- Guides a drone's battery as it is pushed in by hand, and carries it in flight.
- Datum: outer face of the bay's mouth, x inward.
- The mouth's frame ends at x = 8; a connector stands at x = 246.
- Pack: aluminium case, 5.2 kg. Its groove is 8.6 mm wide and flares to 10.6 over the leading 10 mm.
- The groove's bottom runs 8 mm from the floor that carries the rail. The same rail is also used under the deck above, where it has 8.3 mm.
- M3 screws come through floor and deck at x = 22, 75 and 230, on the rail's middle line.
- Two rails carry the pack's weight, doubled in a hard landing: 51 N each.
- Must run dry, with dust and some water about.
- 300 needed each year.

Fifty newtons over more than 200 mm of rail is next to nothing, so sliding decides the material. Acetal runs dry on aluminium and doesn't score the case.

An 8 × 8 mm bar fits the groove with 0.3 mm a side, and reaches exactly to its bottom. Under the deck the same height leaves 0.3 mm, so the pack can't jam between floor and deck. Extruded acetal comes a few tenths oversize and would eat up that gap, so the bar is bought planed to 8 mm, +0/−0.1, both ways. The bar is sawn to 233 mm, from just behind the frame to 4 mm before the connector.

Only the mouth end needs milling. Over 10 mm its width tapers from 8 to 4 mm and its top ramps down by 2 mm. A pack held a little off line or too low then finds the rail and climbs on to it. Three M3 threads go right through the bar and hold it from behind, which keeps the sliding faces free of screw heads.

The model, in build123d:

```python
"""Battery rail."""

from functools import cache
from build123d import *

RAIL_W = 8
RAIL_H = 8
RAIL_FROM = -141
RAIL_TO = 92
RAIL_BOLTS = (-128, -75, 80)
RAIL_RAMP = (10, 2)
HIGH = (Align.CENTER, Align.CENTER, Align.MAX)


def bore(places, diameter, depth):
    """Holes that run down each place's -z."""
    with Locations(*places):
        Cylinder(diameter / 2, depth, align=HIGH, mode=Mode.SUBTRACT)


def rounded(corners):
    """Outline through corners (x, y) or (x, y, radius)."""
    with BuildSketch() as outline:
        points = [c[:2] for c in corners]
        clockwise = sum((b[0] - a[0]) * (b[1] + a[1]) for a, b in zip(points, points[1:] + points[:1])) > 0
        Polygon(*(points[::-1] if clockwise else points), align=None)
        for x, y, radius in (c for c in corners if len(c) == 3):
            fillet(outline.vertices().sort_by_distance((x, y, 0))[0], radius)
    return outline.sketch


def both_sides(half):
    return half + [(c[0], -c[1], *c[2:]) for c in reversed(half)]


@cache
def make_battery_rail():
    """Its mouth end is ramped and tapered, to find the pack's groove. x = 0 lies 150 mm inward from the mouth's outer face; z = 0 is the face that is screwed down."""
    nose, lead = RAIL_FROM + RAIL_RAMP[0], RAIL_RAMP[1]
    with BuildPart() as rail:
        extrude(rounded(both_sides([(RAIL_FROM, RAIL_W / 2 - lead), (nose, RAIL_W / 2), (RAIL_TO, RAIL_W / 2)])), RAIL_H)
        extrude(Plane.XZ * rounded([(RAIL_FROM, RAIL_H - lead), (nose, RAIL_H), (RAIL_FROM, RAIL_H)]), RAIL_W, both=True, mode=Mode.SUBTRACT)
        bore([(x, 0, RAIL_H) for x in RAIL_BOLTS], 3, RAIL_H)
    return rail.part


result = make_battery_rail()
```
